- Squeezes the two copper jaws of a fuse clip from outside, because copper loses its own spring force when warm.
- Wanted: 15 to 25 N on each jaw with a fuse link in place.
- The clip, measured forward from its flat rear face: arms 19.6 apart outside near the back; jaws 16.7 apart outside, flat from 13.8 to 16.8, then flaring outward. Without a link each jaw closes by about 0.3.
- The jaws are 7.5 high.
- Room: housing walls 22 apart, and 0.8 behind the clip's rear face.
- It must go on from behind and stay on by itself.
- 300,000 a year.

Only 0.8 mm is free behind the clip and about 1.2 mm beside it, which rules out coils. A U of 0.6 mm hard 301 strip, 6.5 mm wide, fits round the outside. It is stamped and bent, with inner radii of 2.4 mm, four thicknesses, so that the hard strip does not crack.

The arms run clear of the clip and turn in to touch the jaws 14.6 mm forward, on their flat part. The tips turn out again, but the spring does not slide on from behind unaided: before fitting, its arms stand only about 11 mm apart inside, and the clip is 19.6 wide. A tapered guide held against the clip's rear face must open them to 19.6; once the tips are on the clip, it is drawn out edgeways and the spring is pushed home.

The outline is the fitted shape. In the press each arm is bent 11° further in, 3° at its corner and 8° by bowing the back 0.7 mm to the rear. With the 0.2 mm by which the outline reaches into the jaw, that is about 3 mm of deflection. The load draws the bowed back flat; a back left flat in the press would bow the other way and need about 1.0 mm behind the clip, where 0.8 is free. The force is EIδ/[L²(L/3 + b)] = 190,000 x 0.117 x 3/[14.9² x (5.0 + 10.3)], or about 20 N a jaw, at some 750 MPa in the corners. On the guide each arm opens by 4.5 mm, which makes about 1,100 MPa. Full-hard 301 may yield from 965 MPa, so the spring can set a little; up to 0.7 mm of set still leaves 15 N. The force must be measured after fitting. It remains to be tested.

The model, in FreeCAD:

```python
"""Clip spring."""

import math

import FreeCAD as App
import Part
from FreeCAD import Vector

PLAN = App.Placement(Vector(0, 0, 0), App.Rotation(Vector(0, 0, 1), -90))
LEFT, RIGHT = -1, 1
FUSE_D = 14.3
CLIP_T = 1.2
JAW_X = (FUSE_D + CLIP_T) / 2
SPRING_T, SPRING_R, SPRING_W, SPRING_X = 0.6, 2.4, 6.5, 10.3
SPRING_LINE = [(-SPRING_T / 2, SPRING_X), (10.6, SPRING_X), (14.6, JAW_X + (CLIP_T + SPRING_T) / 2 - 0.4), (16.8, 9)]


def shape(*points):
    """A polygon with its corners rounded."""
    corners = []
    for i, (p, r) in enumerate(points):
        if r == 0:
            corners.append([p])
            continue
        a = (points[i - 1][0] - p).normalize()
        b = (points[(i + 1) % len(points)][0] - p).normalize()
        half = a.getAngle(b) / 2
        middle = p + (a + b).normalize() * (r / math.sin(half) - r)
        corners.append([p + a * (r / math.tan(half)), middle, p + b * (r / math.tan(half))])
    edges = []
    for corner, following in zip(corners, corners[1:] + corners[:1]):
        if len(corner) == 3:
            edges.append(Part.Arc(*corner).toShape())
        edges.append(Part.makeLine(corner[-1], following[0]))
    return Part.Face(Part.Wire(edges))


def mirrored(half):
    """A plan's points on both sides of y = 0, which PLAN turns into the part's x = 0."""
    return [(x, -y) for x, y in half[::-1]] + list(half)


def strip(line, t, r):
    """The edge of a strip that is bent along its middle line, with the inner radius r."""
    points = [Vector(x, y, 0) for x, y in line]
    ways = [(b - a).normalize() for a, b in zip(points, points[1:])]
    sides = {LEFT: [], RIGHT: []}
    for p, a, b in zip(points, ways[:1] + ways, ways + ways[-1:]):
        mitre, turn = Vector(0, 0, 1).cross(a + b) * (1 / (1 + a.dot(b))), a.cross(b).z
        for side, row in sides.items():
            q = p + mitre * (side * t / 2)
            if abs(turn) > 1e-6:
                row.append((q, r if turn * side > 0 else r + t))
            else:
                row.append((q, 0))
    return shape(*sides[LEFT], *sides[RIGHT][::-1])


profile = strip(mirrored(SPRING_LINE), SPRING_T, SPRING_R)
profile.Placement = PLAN
profile.translate(Vector(0, 0, -SPRING_W / 2))

result = profile.extrude(Vector(0, 0, SPRING_W))
Part.show(result)
```
